Right after the motor of a small servo comes the fastest of the loose gears. Heights are from its seat.
- Fixed 1.2 mm pin; plastic seat 2.9 mm across with a 1.5 mm hole.
- The next gear on the pin stands on top of this one, with its underside at 2.2 mm. The two share 0.15 mm of end play.
- Motor side, 5.6 mm centres: 10 teeth, module 0.2, shift +0.7, tip 2.6 mm; reduction 4.5 or more.
- Output side, 6.1 mm centres: 51 teeth, module 0.2, shift -1.02, tip 10.2 mm, lying from 0.95 to 1.75 mm and free to rise by 0.25 mm.
- Below that wheel, on its axis, a fixed neck 2.5 mm across.
- Teeth 20 degrees, 0.03 mm backlash.
- 5,760 rpm running free, 8 mN m at stall, greased once.
- Finest hob in the shop: module 0.3.
- 100,000 a year.

Height is what this gear lacks. The wheel above begins at 0.95 mm, and 0.15 mm of end play and a 0.2 mm gap leave 0.6 mm for the face. That is enough, as the motor's pinion pushes with only about 2 N.

Module 0.2 at 5.6 mm centres gives 56 teeth in all, so 46 here and 4.6 to 1. The tip circle of 9.42 mm clears the fixed neck by 0.14 mm.

The pinion has 11 teeth, shifted by 0.55 against undercut. Its root of 1.84 mm leaves 0.31 mm round the 1.22 mm bore.

No hob of ours cuts teeth this fine, so wheel and pinion are moulded together from 42CrMo4 powder, then reamed. Hardening to 48 HRC is for wear at this speed. A plain land, 1.76 mm across and 0.1 mm high, carries the next gear at exactly 2.2 mm and keeps the teeth off it.

The model, in CadQuery:

```python
"""First gear."""

import math
import cadquery as cq

DECK_Z = 18
PIN_Y = -6.1
MOTOR_CENTRES = 5.6


class Gear:
    def __init__(self, module, teeth, shift, tip_d, root_d, thinning):
        self.module = module
        self.teeth = teeth
        self.shift = shift
        self.tip_d = tip_d
        self.root_d = root_d
        self.thinning = thinning


def involute(angle):
    return math.tan(angle) - angle


def gear_pair(module, teeth, centres, shift, tips):
    """A pinion with that profile shift, and the wheel that meshes with it at those centres."""
    alpha = math.radians(PRESSURE_ANGLE)
    working = math.acos(module * sum(teeth) * math.cos(alpha) / (2 * centres))
    both_shifts = (involute(working) - involute(alpha)) * sum(teeth) / (2 * math.tan(alpha))
    return (Gear(module, teeth[0], shift, tips[0], 2 * (centres - ROOT_ROOM) - tips[1], BACKLASH / 3),
            Gear(module, teeth[1], both_shifts - shift, tips[1], 2 * (centres - ROOT_ROOM) - tips[0], 2 * BACKLASH / 3))


PRESSURE_ANGLE, BACKLASH, ROOT_ROOM, ROOT_ROUNDING = 20, 0.03, 0.08, 0.04
MOTOR_PINION, FIRST_WHEEL = gear_pair(0.2, (10, 46), MOTOR_CENTRES, 0.7, (2.6, 9.42))
FIRST_PINION, SECOND_WHEEL = gear_pair(0.2, (11, 51), -PIN_Y, 0.55, (2.8, 10.2))
FIRST_W = 0.6
SECOND_W = 0.8
BORE_PLAY = 0.02
GEAR_BREAK = 0.1
THRUST_LAND_H = 0.1
PIN_END_PLAY, SECOND_END_PLAY, OUTPUT_END_PLAY, WHEEL_GAP, CASE_GAP = 0.15, 0.1, 0.15, 0.2, 0.15
PIN_SEAT_Z = DECK_Z + CASE_GAP
BUSH_TOP_Z = PIN_SEAT_Z + FIRST_W + PIN_END_PLAY + WHEEL_GAP
THIRD_SEAT_Z = BUSH_TOP_Z + SECOND_W + SECOND_END_PLAY + OUTPUT_END_PLAY + WHEEL_GAP
FIRST_L = THIRD_SEAT_Z - PIN_SEAT_Z
PIN_D = 1.2


def polar(r, angle):
    return r * math.cos(angle), r * math.sin(angle)


def half_tooth(gear, r):
    """Half the angle that a tooth takes at radius r; radial under the base circle."""
    alpha, pitch_r = math.radians(PRESSURE_ANGLE), gear.module * gear.teeth / 2
    thickness = gear.module * (math.pi / 2 + 2 * gear.shift * math.tan(alpha)) - gear.thinning
    roll = math.acos(min(1, pitch_r * math.cos(alpha) / r))
    return thickness / (2 * pitch_r) + involute(alpha) - involute(roll)


def gear_outline(gear):
    """Involute teeth with rounded roots, the first centred on +X."""
    root_r, tip_r, step = gear.root_d / 2, gear.tip_d / 2, 2 * math.pi / gear.teeth
    foot_r, base_r = root_r + ROOT_ROUNDING, gear.module * gear.teeth / 2 * math.cos(math.radians(PRESSURE_ANGLE))
    start_r = max(foot_r, base_r)
    radii = [start_r + (tip_r - start_r) * (k / 4) ** 1.5 for k in range(5)]
    foot = half_tooth(gear, foot_r)
    outline = cq.Workplane("XY").moveTo(*polar(foot_r, -foot))
    for k in range(gear.teeth):
        middle = k * step
        rising = [polar(r, middle - half_tooth(gear, r)) for r in radii]
        falling = [polar(r, middle + half_tooth(gear, r)) for r in reversed(radii)]
        if base_r > foot_r:
            outline = outline.lineTo(*rising[0])
        outline = (
            outline.spline(rising[1:], includeCurrent=True)
            .threePointArc(polar(tip_r, middle), falling[0])
            .spline(falling[1:], includeCurrent=True)
        )
        if base_r > foot_r:
            outline = outline.lineTo(*polar(foot_r, middle + foot))
        outline = outline.threePointArc(polar(root_r, middle + step / 2), polar(foot_r, middle + step - foot))
    return outline.close()


wheel = FIRST_WHEEL
width = FIRST_W
pinion = FIRST_PINION
length = FIRST_L
bore = PIN_D + BORE_PLAY
land_h = THRUST_LAND_H

land = cq.Workplane("XY").circle(pinion.root_d / 2 - ROOT_ROUNDING).extrude(length)

result = (
    gear_outline(wheel).extrude(width)
    .union(gear_outline(pinion).extrude(length - land_h))
    .union(land)
    .faces(">Z").workplane(origin=(0, 0, length))
    .cskHole(bore, bore + 2 * GEAR_BREAK, 90)
)
```
